This is the long red dress of a wheeled waiter figure, hem to waist. Heights are from the floor, distances from the upright axis.

Styling fixes the widths: 690 up to 85 high, 352 at 352, 492 at 622, 328 at 905. Below is a round plate, its top at 25, with eight M5 screw places on a 310 radius and 2.5 of radial play. Castor bridges on the plate rise to 73 high and reach 323 out, 22.5° either side of front and rear; the castors under them swing out to 329 at the hem's height. Above, the waist slides into a torso that starts at 905, 336 wide inside. A mast, whose cap is 130 x 50, stands up through the waist, and the dress is lowered over it.

Behind: a 134 round switch panel, 168 back, 622 up, with four M5 screws on a 58 radius; and a screwed door, 440 wide, from 83 to 476, for batteries of 181 x 77 x 167; its four M5 screws sit 172 to each side at 95 high, and 100 at 464. In front: four sensors for 22 holes at 427, 67 and 166 to each side, looking 16° and 55° outward; a loudspeaker at 838.

Loads: knocks, damp cloths. 150 a year, with little money for tools.

The shape is wide at the hem, narrow at the knee and wide again at the hips. Forming it from sheet would take halves and a long visible seam. Rotational moulding gives one closed hollow body from a cheap mould, so I use that, in PA6 with a 4 wall, painted red.

Both ends turn inward. The lower one becomes a flange for eight blind rivet nuts on the 310 radius. PA6 swells by about 0.7% when damp: 2.2 there, within the 2.5 of play. At the top the waist rises to 934, 29 into the torso, and is free to slide.

The openings are routed afterwards. The hem's is 592 round, with four bays out to 332 that clear the castors and their bridges. The doorway is 400 wide low down, where the batteries pass, and 224 above. The back has a flat for the switch panel, with an 88 opening. Fifteen 4 mm holes let the loudspeaker be heard.

The model, in CadQuery:

```python
"""Skirt."""

import math
import cadquery as cq

HEM_Z, HEM_R, WAIST_Z, SKIRT_TOP, SKIRT_WALL, SKIRT_EDGE = 25, 345, 905, 934, 4, 11
RIVET_HOLE = 7
RIVET_HEAD = (10, 1)
SKIRT_BOTTOM = HEM_Z + RIVET_HEAD[1]
SKIRT_ROWS = [
    (SKIRT_BOTTOM + SKIRT_EDGE, HEM_R, -HEM_R, HEM_R), (85, HEM_R, -HEM_R, HEM_R),
    (125, 336, -334, 334), (165, 311, -304, 305), (205, 266, -253, 258), (245, 220, -195, 203), (290, 188, -155, 163),
    (352, 176, -139, 146), (424, 187, -140, 148), (526, 225, -158, 166), (622, 246, -160, 178), (698, 232, -143, 174),
    (769, 196, -117, 148), (840, 173, -107, 121), (878, 171, -109, 115), (892, 170, -109, 114), (WAIST_Z, 164, -104, 109),
    (SKIRT_TOP - SKIRT_EDGE, 164, -104, 109)]
HEM_OPENING, WAIST_OPENING = 592, (260, 140, 60)
HEM_SCREW_R = 310
HEM_SCREWS = 8
SONAR_Z = 427
SONAR_D = 22
SONAR_ANGLES = (-62, -21, 21, 62)
SPEAKER_Z, GRILLE_HOLE, GRILLE_RINGS = 838, 4, ((0, 1), (25, 6), (50, 8))  # radius and count
PANEL_AT = (0, 168, 622)
PANEL_OPENING = 88
PANEL_SCREW_R = 58
DOOR_SPAN = (83, 476)
DOOR_SCREW_ANGLE = 150
DOORWAY, DOOR_LAP = [(200, 110, 20), (200, 230, 40), (112, 312, 60), (112, 450, 20)], 12
CASTOR_R, CASTOR_ANGLE = 280, 180 / HEM_SCREWS  # two in front and two behind
CASTOR_WELL = 104
BRIDGE = (CASTOR_WELL / 2, 82, 64)
SIDES = (1, -1)
OPENING_DEPTH = 8


def facing(origin, normal):
    """A plane that looks along a normal, with its y axis upward."""
    normal = cq.Vector(normal)
    return cq.Plane(origin, cq.Vector(0, 0, 1).cross(normal), normal)


def circle(radius, count, start=0.0):
    return [(radius * math.cos(a), radius * math.sin(a)) for a in (math.radians(start + 360 * k / count) for k in range(count))]


PANEL_SEAT = facing(PANEL_AT, (0, 1, 0))
GRILLE = [spot for radius, count in GRILLE_RINGS for spot in circle(radius, count, -90)]


def blend(rows, count, crowd=0.0):
    """Rows on smooth curves through the given ones, which never overshoot; crowd (0 to 1) sets them closer at both ends."""
    steps = [math.hypot(b[0] - a[0], max(abs(v - u) for u, v in zip(a[1:], b[1:]))) for a, b in zip(rows, rows[1:])]
    rates = [[(v - u) / h for u, v in zip(a, b)] for a, b, h in zip(rows, rows[1:], steps)]
    slopes = [rates[0], *([2 * p * q / (p + q) if p * q > 0 else 0 for p, q in zip(a, b)] for a, b in zip(rates, rates[1:])), rates[-1]]
    out = []
    for f in (i / (count - 1) for i in range(count)):
        s, k = sum(steps) * (f + crowd * (math.sin(f * math.pi / 2) ** 2 - f)), 0
        while k < len(steps) - 1 and s > steps[k]:
            s, k = s - steps[k], k + 1
        t, h = s / steps[k], steps[k]
        out.append([(1 + 2 * t) * (1 - t) ** 2 * a + t * (1 - t) ** 2 * h * p + t * t * (3 - 2 * t) * b + t * t * (t - 1) * h * q
                    for a, b, p, q in zip(rows[k], rows[k + 1], slopes[k], slopes[k + 1])])
    return out


def rounded(row, radius):
    """Rows that turn the skirt's last one in to a flat end; the radius is negative at the bottom."""
    z, half, front, back = row
    turns = [(radius * math.sin(t), abs(radius) * (1 - math.cos(t))) for t in (math.radians(a) for a in (22, 44, 63, 78, 90))]
    return [(z + up, half - less, front + less, back - less) for up, less in turns]


def around(count):
    """Sine and cosine at even steps round a section, none of them on a seam."""
    return [(math.sin(t), math.cos(t)) for t in (2 * math.pi * (k + 0.5) / count for k in range(count))]


def skirt_section(z, half, front, back):
    return [cq.Vector(half * s, (front + back) / 2 + (back - front) / 2 * c, z) for s, c in around(24)]


def heading(before, here, after):
    """The way that a smooth curve runs at the middle one of three points."""
    a, b = here - before, after - here
    return (a * b.Length ** 2 + b * a.Length ** 2 if a.Length and b.Length else a + b).normalized()


def loop(ring, ways):
    """A closed curve through points, in the directions given there."""
    n = len(ring)
    spans = [(p - ring[k - 1]).Length / 1.5 / (1 + math.sqrt((1 + ways[k].dot(ways[k - 1])) / 2)) for k, p in enumerate(ring)]
    return [cq.Edge.makeBezier([ring[k - 1], ring[k - 1] + ways[k - 1] * min(spans[k], 1.8 * spans[k - 1]),
                                p - ways[k] * min(spans[k], 1.8 * spans[(k + 1) % n]), p]) for k, p in enumerate(ring)]


def skin(sections, wall=0.0):
    """A solid lofted through the sections; with wall, the room that far inside it."""
    ways = [[heading(ring[k - 1], p, ring[(k + 1) % len(ring)]) for k, p in enumerate(ring)] for ring in sections]
    wires = []
    for i, ring in enumerate(sections):
        below, above, n = sections[max(i - 1, 0)], sections[min(i + 1, len(sections) - 1)], len(ring)
        up = (ring[n // 3] - ring[0]).cross(ring[2 * n // 3] - ring[0]).normalized()
        ring = [p - heading(below[k], p, above[k]).cross(ways[i][k]).normalized() * wall for k, p in enumerate(ring)]
        if i in (0, len(sections) - 1):  # the ends stay flat
            level = sum(p.dot(up) for p in ring) / n
            ring = [p + up * (level - p.dot(up)) for p in ring]
        wires.append(cq.Wire.assembleEdges(loop(ring, [
            (way + up * heading(ring[k - 1], ring[k], ring[(k + 1) % n]).dot(up)).normalized() for k, way in enumerate(ways[i])])))
    return cq.Solid.makeLoft(wires)


def skirt_place(z, angle):
    """The plane that touches the skirt at this height; the angle, counted from the front, is the ellipse's parameter, not the true bearing."""
    rows = sorted(blend(SKIRT_ROWS, 300), key=lambda row: abs(row[0] - z))[:2]
    s, c = math.sin(math.radians(angle)), math.cos(math.radians(angle))
    a, b = sorted((cq.Vector(half * s, (front + back) / 2 - (back - front) / 2 * c, height) for height, half, front, back in rows), key=lambda p: p.z)
    return facing(a + (b - a) * ((z - a.z) / (b.z - a.z)), cq.Vector(rows[0][1] * c, (rows[0][3] - rows[0][2]) / 2 * s, 0).cross(b - a).normalized())


SONAR_PLANES = [skirt_place(SONAR_Z, angle) for angle in SONAR_ANGLES]
DOOR_PLANES = [skirt_place(z, side * DOOR_SCREW_ANGLE) for z in (DOOR_SPAN[0] + DOOR_LAP, DOOR_SPAN[1] - DOOR_LAP) for side in SIDES]


def skirt_body(wall=0.0):
    rows = rounded(SKIRT_ROWS[0], -SKIRT_EDGE)[::-1] + blend(SKIRT_ROWS, 42, 0.88) + rounded(SKIRT_ROWS[-1], SKIRT_EDGE)
    body = cq.Workplane(obj=skin([skirt_section(*row) for row in rows], wall))
    # the flat for the switch panel
    flat = cq.Workplane(PANEL_SEAT).workplane(offset=-wall).rect(320, 260).extrude(40)
    return body.cut(flat)


def holes(plane, spots, d, depth=30):
    """Round holes square to a plane, as far before it as behind it."""
    return cq.Workplane(plane).workplane(offset=-depth).pushPoints(spots).circle(d / 2).extrude(2 * depth)


SKIRT_HOLES = [(cq.Plane((0, 0, SKIRT_BOTTOM), (1, 0, 0), (0, 0, -1)), circle(HEM_SCREW_R, HEM_SCREWS), RIVET_HOLE, 8), *((plane, [(0, 0)], RIVET_HOLE, 8) for plane in DOOR_PLANES),
               (PANEL_SEAT, [(0, 0)], PANEL_OPENING, 10), (PANEL_SEAT, circle(PANEL_SCREW_R, 4, 45), RIVET_HOLE, 8),
               (facing((0, -116, SPEAKER_Z), (0, -1, 0)), GRILLE, GRILLE_HOLE, 22), *((plane, [(0, 0)], SONAR_D, 10) for plane in SONAR_PLANES)]


def doorway():
    corners = DOORWAY + [(-x, z, r) for x, z, r in DOORWAY[::-1]]
    door = cq.Workplane("XZ").polyline([(x, z) for x, z, r in corners]).close().extrude(-400)
    for x, z, r in corners:
        door = door.edges(cq.selectors.NearestToPointSelector((x, 200, z))).fillet(r)
    return door


def hem_opening():
    """Round, with a bay for each castor and its bridge."""
    level = cq.Workplane("XY", origin=(0, 0, SKIRT_BOTTOM - OPENING_DEPTH))
    bay = level.rect(2 * BRIDGE[1] + 8, 2 * HEM_R).extrude(2 * OPENING_DEPTH)
    return (
        bay.rotate((0, 0, 0), (0, 0, 1), CASTOR_ANGLE)
        .union(bay.rotate((0, 0, 0), (0, 0, 1), -CASTOR_ANGLE))
        .intersect(level.circle(CASTOR_R + CASTOR_WELL / 2).extrude(2 * OPENING_DEPTH))
        .union(level.circle(HEM_OPENING / 2).extrude(2 * OPENING_DEPTH))
        .edges("|Z").filter(lambda edge: abs(edge.Center().y) > 1).fillet(6)
    )


def waist_opening():
    length, width, radius = WAIST_OPENING
    return cq.Workplane("XY", origin=(0, 0, SKIRT_TOP)).box(length, width, 2 * OPENING_DEPTH).edges("|Z").fillet(radius)


skirt = (
    skirt_body()
    .cut(skirt_body(SKIRT_WALL))
    .cut(hem_opening())
    .cut(waist_opening())
    .cut(doorway())
)
for row in SKIRT_HOLES:
    skirt = skirt.cut(holes(*row))

result = skirt
```
